- Carries the type plate of a process skid where it can be read from the side.
- Place: the corner under a side rail, behind a front leg. Both are 60 mm square tube with 3 mm walls, and their outer faces are flush.
- Datum: the point where the leg's rear face meets the rail's underside. The type plate's centre lies 84 mm behind the leg and 36 mm below the rail.
- Type plate: 152 x 58 x 1 mm, with four 3 mm rivets at ±70 mm along and ±23 mm up from its centre. Rivet heads are 1.8 mm high.
- This part's outer face lies 3 mm inside the frame's outer face; nothing, rivet heads included, may stand out past the frame.
- It carries only the plate's weight, and gets splashed.
- One per skid, 40 a year.

A flat plate in the corner is enough: its upper edge is welded to the rail, its front edge stands against the leg, and it needs no bracket.

- **Blank:** 168 x 68 mm, laser-cut from 3 mm 304 sheet, as thick as the tube walls it is welded to. It is tumbled to take off the burr, then bead-blasted and passivated.
- **Margins:** the type plate stays 8 mm from the leg and 7 mm from the rail, which keeps it off the weld bead. Below it, 3 mm is left.
- **Holes:** four of 3.1 mm for the 3 mm rivets, cut in the same run as the outline, so they match the type plate without drilling.
- **Corner:** only the lower rear one is free, and it is rounded to 10 mm so that nobody is scratched. The lower front and upper rear ones meet the leg and the rail and stay square. The upper front one is cut off by 5 mm at 45°: a square one strikes the weld between leg and rail, a bead of about 3 mm, and the plate can't seat. The cut leaves about 2 mm beside the bead along both edges.
- **Depth:** plate and rivet heads add 1 + 1.8 = 2.8 mm, inside the 3 mm allowed.

CAD program (build123d, mm):

```python
"""Type holder. The origin is on its inner face, behind the type plate's centre:
84 mm behind the leg and 36 mm below the rail. x runs rearward, y up, z outward."""

from build123d import *

TYPE_HOLDER_W = 168
TYPE_HOLDER_H = 68
TYPE_HOLDER_T = 3
WELD_CUT = 5  # clears the weld between leg and rail
TYPE_W = 152
TYPE_H = 58
TYPE_DROP = 36
RIVET_HOLE = 3.1
TYPE_RIVETS = [(a * (TYPE_W / 2 - 6), b * (TYPE_H / 2 - 6)) for a in (-1, 1) for b in (-1, 1)]

with BuildPart() as holder:
    with BuildSketch() as flat:
        with Locations((0, TYPE_DROP)):
            Rectangle(TYPE_HOLDER_W, TYPE_HOLDER_H, align=(Align.CENTER, Align.MAX))
        fillet(flat.vertices().group_by(Axis.Y)[0].sort_by(Axis.X)[-1], 10)
        chamfer(flat.vertices().group_by(Axis.Y)[-1].sort_by(Axis.X)[0], WELD_CUT)
        with Locations(*TYPE_RIVETS):
            Circle(RIVET_HOLE / 2, mode=Mode.SUBTRACT)
    extrude(amount=TYPE_HOLDER_T)

result = holder.part
```
